Cartons on a conveyor are steered by side guides. At the upstream end of each guide, this part catches a carton that arrives off line and leads it in.

- The guide is a plastic strip, 38 high. Behind it, a 19.05 high steel bar runs on 26 past the strip's end. The bar's front face lies 6 behind the strip's face and has an M6 thread 14 past the strip's end.
- Catch at least 15 mm of sideways error, at no more than 15° to the lane.
- No edge may snag a carton where it passes onto the strip.
- The part must not turn about its screw.
- Load: a 25 kg carton, dragged by the conveyor with 75 N, wedges against the tip.
- Used on either side of the lane. 160 a year.

A carton wedging at 15° presses with 75 / sin 15° = 290 N. At the tip that acts 79 beyond the end of the bar, so the moment is 22.9 N m. A strip of 304, 38 high and 6.35 thick, has 255 mm³, and the stress is 90 MPa. A 3 mm sheet would see about 400 MPa and stay bent.

The part is a flat of 30 and a leg of 75 bent back by 15°, which catches 19 mm. The thickness is 0.35 more than the strip's 6 mm wall, so the face stands slightly proud and the carton steps down onto the strip instead of meeting its end.

One countersunk M6 screw holds it, with its head below the face. The square end butts against the strip and stops it turning. It is symmetrical top to bottom, so it can be turned over for the other side. Tumbling rounds the edges.

The part in CadQuery (millimetres):

```python
"""Guide flare. It butts against the strip's end, which keeps it level, and stands a little proud of it."""

import math
import cadquery as cq

CLEARANCE = {3: 3.4, 4: 4.5, 5: 5.5, 6: 6.6, 8: 9, 10: 11, 12: 13.5, 16: 17.5}
SINK_D = 14
GUIDE_STRIP = (38, 19)
FLARE_T = 6.35
FLARE_FLAT = 30
FLARE_HOLE = 14
FLARE = (75, 15)  # length and angle of each lead-in
BEND_R = 8

length, angle = FLARE[0], math.radians(FLARE[1])
tip = (length * math.sin(angle), FLARE_FLAT + length * math.cos(angle))
inner_tip = (tip[0] + FLARE_T * math.cos(angle), tip[1] - FLARE_T * math.sin(angle))
outside = (0, FLARE_FLAT)
inside = (FLARE_T, FLARE_FLAT - FLARE_T * math.tan(angle / 2))

flare = (
    cq.Workplane("XY")
    .polyline([(0, 0), (FLARE_T, 0), inside, inner_tip, tip, outside])
    .close()
    .extrude(GUIDE_STRIP[0] / 2, both=True)
    .edges(cq.selectors.NearestToPointSelector((*outside, 0)))
    .fillet(BEND_R + FLARE_T)
    .edges(cq.selectors.NearestToPointSelector((*inside, 0)))
    .fillet(BEND_R)
)

# countersunk from the outer face
result = (
    flare.copyWorkplane(cq.Workplane("ZY"))
    .pushPoints([(0, FLARE_HOLE)])
    .cskHole(CLEARANCE[6], SINK_D, 90)
)
```
